Toe clamps hold the fixed half of an injection mould to its press by one plate, which needs ledges 25 mm thick and 25 mm deep on both long sides of the 200 x 300 mm mould body and may be up to 280 mm wide. With the plate's centre as datum, the cavity plate behind it has M12 threads at x ±80, y 0 and ±90 mm, a central 70 mm bore, and loose-topped heads that must be kept in: 35 mm bush heads near (±76, ±127) and 17 mm angle pin heads at (-37.7, ±61). A locating ring of 99.94 mm diameter and 15 mm height must stand 10 mm proud of the press side, with M6 screws at x ±42.5 and a 69.9 mm spigot that reaches through into the cavity plate's bore; the clamp force is 800 kN, the mould runs at 80 to 90 °C, and 20 plates are made a year.

This plate is squeezed flat between platen and cavity plate, so strength is not the issue: 800,000 N over the 200 x 300 mm body is 13 MPa before holes. C45 is enough. It is milled from stock and ground parallel, at 250 x 300 x 25 mm, which gives the ledges.

The ring sits in a 100 mm recess, 5 mm deep, so 10 mm of it stands out. A 1 mm chamfer leads it in. Its spigot passes a 71 mm hole with about 0.5 mm to spare all round, so it touches only the cavity plate's bore. Fitting both the recess and that bore, the ring also centres this plate, and no dowels are needed.

The ring's M6 threads are blind, 11 mm deep in the 20 mm left under the recess. The M12 heads sink 13 mm, clear of the platen. The inner face stays plain over the bush and angle pin heads and keeps them in. An M6 thread in one end takes a lifting eye for the plate's 14 kg or so.

The model, in OpenSCAD:

```openscad
// Top plate.

$fn = 180;

M12_CLEARANCE = 13.5;
M12_HEAD = 20;
M12_SINK = 13;  // counterbore depth
M6_PITCH = 1;
M6_DRILL = 5;
M6_THREAD = 11;  // blind thread depth
EYE_THREAD = 14.5;  // for an eye bolt with a shank of 13
LENGTH = 300;
CLAMP_W = 250;
CLAMP_T = 25;
MAIN_X = 80;
MAIN_YS = [-90, 0, 90];
RING_SEAT = 100;
RING_SUNK = 5;
RING_SCREW_X = 42.5;
SEAT_CHAMFER = 1;
SPIGOT_D = 70;
eps = 0.01;

// Holes start at the origin and run along +z.
module hole(d, depth) {
    translate([0, 0, -eps])
        cylinder(d = d, h = depth + eps);
}

module tapped_m6(depth) {
    hole(6, depth);
    hole(M6_DRILL, depth + 2 * M6_PITCH);
}

module counterbored_m12(through) {
    hole(M12_CLEARANCE, through + eps);
    hole(M12_HEAD, M12_SINK);
}

module chamfered(d, depth, size) {
    hole(d, depth);
    translate([0, 0, -eps])
        cylinder(r1 = d / 2 + size + eps, r2 = d / 2 - eps, h = size + 2 * eps);
}

module down(point) {
    translate(point)
        rotate([180, 0, 0])
            children();
}

module back(point) {
    translate(point)
        rotate([-90, 0, 0])
            children();
}

difference() {
    translate([-CLAMP_W / 2, -LENGTH / 2, 0])
        cube([CLAMP_W, LENGTH, CLAMP_T]);

    for (x = [-MAIN_X, MAIN_X], y = MAIN_YS)
        down([x, y, CLAMP_T])
            counterbored_m12(CLAMP_T);

    down([0, 0, CLAMP_T]) {
        chamfered(RING_SEAT, RING_SUNK, SEAT_CHAMFER);
        hole(SPIGOT_D + 1, CLAMP_T + eps);
    }

    for (x = [-RING_SCREW_X, RING_SCREW_X])
        down([x, 0, CLAMP_T - RING_SUNK])
            tapped_m6(M6_THREAD);

    // thread for a small eye, to lift this plate alone
    back([0, -LENGTH / 2, CLAMP_T / 2])
        tapped_m6(EYE_THREAD);
}
```
